This is the lower of two frame plates, 50 mm apart, in a 28 kg quadcopter built 60 times a year; sizes are in mm from its middle, y aft. Four arm roots run out at 45° from (±80, 0), each with M4 screws 39 and 65 along and 12 either side, shared with the legs, and 3 mm pins at 39 and 65 on its line, and each arm lifts 120 N at 580. M4 screws hold webs at (±98, ±71), (±98, 136), (±64, -126), (±52, -131), (±44, 137), (±88, 137); M5 hangers at (±50, -20), (±50, -120) carry 134 N; 3 mm screws hold the hull at (±56, -206), (±108, -84), (±110, 86), (±72, 124) and a computer at (±38, -151), (±38, -193); 4.2 mm standoffs sit at (±44, ±46), (±51, -67), (±51, -107), and leads drop near (0, -119).

The arms load this plate along its own plane. Each lifts 120 N about 528 mm beyond the middle of its screws. Across two plates whose mid-planes lie 53 mm apart, that is a couple of 120 × 528 / 53 = 1.2 kN in the plane of the sheet. So I want a flat, strong sheet without bends: 3 mm 7075-T6, cut by laser and painted.

The outline follows the screws. It is widest, 284 mm, beside the arm roots, and narrows to 92 mm in the nose, under the computer. Its corners are rounded by 5 mm.

Two windows, 60 × 68 and 60 × 42 mm, take out metal between the rows of screws. The rear one also lets the leads down.

Screw holes have clearance, 4.5 mm for M4 and 5.5 mm for M5. The eight pin holes are 3.0 mm, because the pins, not the screws, set each arm's direction. They are drilled in a jig.

CAD program (CadQuery, mm):

```python
"""Lower plate."""

from math import cos, radians
import cadquery as cq

arm_offset = 80
arm_angles = (225, 135, 45, 315)  # rotors 1 to 4: front right, rear right, rear left, front left
clear = {2: 2.4, 2.5: 2.9, 3: 3.4, 4: 4.5, 5: 5.5}  # clearance holes
plate_t = 3
plate_waist = [(116, -66), (142, -40), (142, 40), (116, 66)]  # under the arm roots
lower_plan = [(62, -213), (62, -199), (46, -184), (46, -142), (68, -134), (114, -87), *plate_waist, (116, 92), (104, 104), (104, 143)]
web_t = 8
short_web, front_web, rear_web = (65, 1), (104, 2), (176, 4)  # span between the end screws, and bays
web_foot, web_turn, front_web_y, rear_web_y = (98, 71), 31.5, -131, 137  # the short webs start beside the roots; the front pair turns inward
hull_spots = [(56, -206), (108, -84), (110, 86), (72, 124)]
lower_windows = [(0, -173, 60, 68), (0, -101, 60, 42)]  # x, y, width, length
root_lands = (39, 65)
root_hole_y = 12
root_pin_d = 3
cargo_y = -70
hanger_pitch = 100
pdb_holes = [(44, -46), (44, 46)]
converter_y = -87
converter_holes = [(51, -20), (51, 20)]
computer_y = -172
computer_holes = [(38, -21), (38, 21)]


def both(spots):
    """The spots and their mirror images across the middle line."""
    return [(side * x, *rest) for x, *rest in spots for side in ((1, -1) if x else (1,))]


def mirrored(half):
    """A closed outline from its right half."""
    return [*half, *[(-x, y) for x, y in reversed(half)]]


def side_of(angle):
    return 1 if cos(radians(angle)) > 0 else -1


def spot_in(frame, x, y=0, z=0):
    """The plan position of a point given in a frame."""
    return (frame * cq.Location((x, y, z))).toTuple()[0][:2]


arm_frames = [cq.Location((side_of(a) * arm_offset, 0, 0), (0, 0, 1), a) for a in arm_angles]
root_holes = [(x, side * root_hole_y) for x in root_lands for side in (1, -1)]
root_spots = [spot_in(frame, *hole) for frame in arm_frames for hole in root_holes]
root_pin_spots = [spot_in(frame, x) for frame in arm_frames for x in root_lands]
hanger_spots = both([(hanger_pitch / 2, hanger_pitch / 2), (hanger_pitch / 2, -hanger_pitch / 2)])
shifted = lambda spots, y: [(a, b + y) for a, b in spots]
board_spots = both(pdb_holes) + shifted(both(converter_holes), converter_y)


def web_nodes(span, bays):
    """Where a web's diagonals end: (place along it, 1 at the upper plate or -1 at the lower)."""
    return [(span * (k / bays - 0.5), (-1) ** abs(k - bays // 2)) for k in range(bays + 1)]


def web_feet(span, bays):
    """Its screws: one at each node, and one at the other end of each post."""
    nodes = web_nodes(span, bays)
    return nodes + [(x, -level) for x, level in (nodes[0], nodes[-1])]


def web_frame(start, angle, span):
    """A web stands upright on the line that leaves start at this angle."""
    return cq.Location((*start, 0), (0, 0, 1), angle) * cq.Location((span / 2, web_t / 2, 0), (1, 0, 0), 90)


short_frames = [web_frame((side * web_foot[0], end * web_foot[1]), 90 if end > 0 else -90 - side * web_turn, short_web[0]) for end in (-1, 1) for side in (1, -1)]
front_frame, rear_frame = (web_frame((-span / 2, y), 0, span) for (span, _), y in ((front_web, front_web_y), (rear_web, rear_web_y)))
webs = [*[(frame, short_web) for frame in short_frames], (front_frame, front_web), (rear_frame, rear_web)]
lower_web_spots = [spot_in(frame, x, 0, web_t / 2) for frame, web in webs for x, level in web_feet(*web) if level == -1]
holes = [
    (clear[4], root_spots + lower_web_spots),
    (clear[3], both(hull_spots) + shifted(both(computer_holes), computer_y)),
    (4.2, board_spots),
    (clear[5], shifted(hanger_spots, cargo_y)),
    (root_pin_d, root_pin_spots),
]

plate = cq.Workplane("XY").polyline(mirrored(lower_plan)).close().extrude(plate_t).edges("|Z").fillet(5)

for x, y, w, l in lower_windows:
    window = cq.Workplane("XY", origin=(x, y, 0)).rect(w, l).extrude(plate_t).edges("|Z").fillet(6)
    plate = plate.cut(window)

for d, spots in holes:
    plate = plate.faces(">Z").workplane(origin=(0, 0, 0)).pushPoints(spots).hole(d)

result = plate
```
